- Carries one motor of a quadcopter out from the body. 6,000 a year of this hand.
- Datum: motor axis; inboard distances run along the line to the body.
- Motor foot: 27 mm across, on top, with four M3 threads on a 19 mm circle at 45° to that line. At its centre the shaft's 7 mm retainer turns flush with the foot's underside and must not rub.
- Two M3 screws on the line, 157.5 and 181.5 mm inboard, clamp the arm between two plates. The plates start 149.5 mm inboard.
- A fixed M3 screw for the circuit boards passes 191.4 mm inboard and 13.5 mm to one side. The arm must slide outward past it.
- The neighbouring arm's root begins at the body's centre plane, 15.5 mm from the inner screw; the line meets that plane's normal at 35.4°.
- Three motor leads, 2.3 mm each, lie along the top.
- Thrust: 38 N upward. The motor may tilt 2° at most, and low mass matters.

A stiff, light cantilever is wanted, so I rout it from 7 mm plate in 7075-T6 and anodise it. The beam is 17.5 mm wide.

Pockets from below leave a 1 mm skin on top, flat for the leads, and two side walls. The walls grow from 2 mm near the motor to 3.5 mm at the root, as the moment does. Ribs that take up 1.5 mm along the arm, leaning each way in turn and so 1.2 to 1.3 mm thick, tie them together. At the root pocket the stress is 38 x 145 x 4.03/279 = 80 MPa, far below this alloy's yield. The tilt works out at about 1.3°.

The head widens to 27.5 mm under the motor foot, with a 9 mm hole at its centre. Metal stays solid round both clamp screws. At the root a 3.6 mm slot, open inward, straddles the board screw, so the arm slides out once its own two screws are gone and the board screw is slackened.

The part in CadQuery (millimetres):

```python
"""Arm. The front right and rear left arm. Origin under the motor, x outward."""

import math
import cadquery as cq

MOTOR_X, MOTOR_Y = 163.5, 137
M3_CLEAR = 3.2
ARM_T, ARM_W = 7, 17.5
MID_POST = (15.5, 32)
WAIST = (21, 18)
STACK = 30.5  # standard flight stack pattern, M3
ARM_ANGLE = math.degrees(math.atan2(MOTOR_Y - MID_POST[1], MOTOR_X - MID_POST[0]))
ARM_SPAN = math.hypot(MOTOR_X - MID_POST[0], MOTOR_Y - MID_POST[1])
ARM_BOLT = 24 - ARM_SPAN  # places along an arm count from the motor, outward
LOBE_END = ARM_BOLT + 8
ROOT_GAP, ROOT_FLAT_Y, ROOT_END = 0.1, 22, (11.5, 10.5)  # the roots butt on the centre line
ROOT_SLOT = 3.6  # open round the stack screw, so that an arm slides out and the boards stay on
PAD_NECK, PAD_HALF, PAD_TIP = -19.5, 14.5, (23, 5)
MOTOR_PCD, MOTOR_RELIEF = 19, 9  # standard motor foot, 4 x M3 on a 19 mm circle
ARM_SKIN, ARM_RIB, ARM_WALLS, ARM_POCKET_R = 1, 1.5, (3.5, 2), 3
BAYS, BAY_PITCH, BAYS_END, RIB_LEAN = 8, 16, -18, 4
BOLT_LAND, TIP_POCKET = 5, (11, 20.5)


def on_arm(along, across=0):
    """A place on the rear left arm, in the frame; across counts toward the tail."""
    c, s = math.cos(math.radians(ARM_ANGLE)), math.sin(math.radians(ARM_ANGLE))
    return MOTOR_X + along * c - across * s, MOTOR_Y + along * s + across * c


def in_arm(x, y):
    """A place in the frame, along and across the rear left arm."""
    c, s = math.cos(math.radians(ARM_ANGLE)), math.sin(math.radians(ARM_ANGLE))
    return (x - MOTOR_X) * c + (y - MOTOR_Y) * s, (y - MOTOR_Y) * c - (x - MOTOR_X) * s


def arm_edge_y(x):
    """Where a rear arm's aft edge passes x."""
    x0, y0 = on_arm(0, ARM_W / 2)
    return y0 + (x - x0) * math.tan(math.radians(ARM_ANGLE))


def outline(corners):
    """A wire through corners (x, y, radius), anticlockwise."""
    points = [cq.Vector(x, y, 0) for x, y, _ in corners]
    face = cq.Face.makeFromWires(cq.Wire.makePolygon(points, close=True))
    for point, (_, _, radius) in zip(points, corners):
        if radius:
            vertex = min(face.Vertices(), key=lambda v: (v.Center() - point).Length)
            face = face.fillet2D(radius, [vertex])
    return face.outerWire()


def arm_pockets():
    """Eight bays between ribs that lean each way in turn, two in the root and one in the tip."""
    start, half, wall = BAYS_END - BAYS * BAY_PITCH, ARM_W / 2, ARM_WALLS[1]

    def corner(rib, side, face):
        x = start + rib * BAY_PITCH + side * (-1) ** rib * RIB_LEAN * (0 < rib < BAYS) + face * ARM_RIB / 2
        return x, side * (half - ARM_WALLS[0] - (wall - ARM_WALLS[0]) * (x - start) / (BAYS_END - start))

    bays = [[corner(k, -1, 1), corner(k + 1, -1, -1), corner(k + 1, 1, -1), corner(k, 1, 1)] for k in range(BAYS)]
    inner, outer, aft = -ARM_SPAN + BOLT_LAND, ARM_BOLT - BOLT_LAND, half - ARM_WALLS[0]
    between_bolts = [(inner, -half - 1), (outer, 1 - half), (outer, aft), (inner, aft)]
    heel = [(-ARM_SPAN - 14, -half), (-ARM_SPAN - BOLT_LAND, -half), (-ARM_SPAN - BOLT_LAND, half - wall), (-ARM_SPAN - 11, half - wall), (-ARM_SPAN - 16, 0)]
    tip = [(TIP_POCKET[0], -aft - 1), (TIP_POCKET[1], wall - aft), (TIP_POCKET[1], aft - wall), (TIP_POCKET[0], aft + 1)]
    wires = [outline([(x, y, ARM_POCKET_R) for x, y in corners]) for corners in (heel, between_bolts, *bays, tip)]
    return cq.Workplane("XY").newObject(wires).toPending().extrude(ARM_T - ARM_SKIN)


half = ARM_W / 2
head = [(PAD_NECK, half, 12), (0, PAD_HALF, 13), (*PAD_TIP, 4)]
root = [(ROOT_GAP, arm_edge_y(ROOT_GAP), 1), (ROOT_GAP, ROOT_FLAT_Y, 1), (*ROOT_END, 0), (WAIST[0], ROOT_END[1], 3), (*WAIST, 6)]
plan = outline([(x, -y, r) for x, y, r in head] + head[::-1] + [(*in_arm(x, y), r) for x, y, r in root] + [(LOBE_END, -half, 20)])
screw_x, screw_y = in_arm(STACK / 2, STACK / 2)
mouth = cq.Vector(*in_arm(*ROOT_END), ARM_T / 2)

arm = (
    cq.Workplane("XY")
    .newObject([plan])
    .toPending()
    .extrude(ARM_T)
    .moveTo(screw_x - ARM_W / 2, screw_y)
    .slot2D(ARM_W + ROOT_SLOT, ROOT_SLOT)
    .cutBlind(ARM_T)
)
arm = arm.edges("|Z").sort(lambda e: (e.Center() - mouth).Length)[:2].fillet(0.8)  # the slot's mouth
arm = arm.cut(arm_pockets())

holes = (
    cq.Workplane("XY")
    .circle(MOTOR_RELIEF / 2)
    .extrude(ARM_T)
    .polarArray(MOTOR_PCD / 2, 45, 360, 4)
    .circle(M3_CLEAR / 2)
    .extrude(ARM_T)
    .pushPoints([(ARM_BOLT, 0), (-ARM_SPAN, 0)])
    .circle(M3_CLEAR / 2)
    .extrude(ARM_T)
)

result = arm.cut(holes)
```
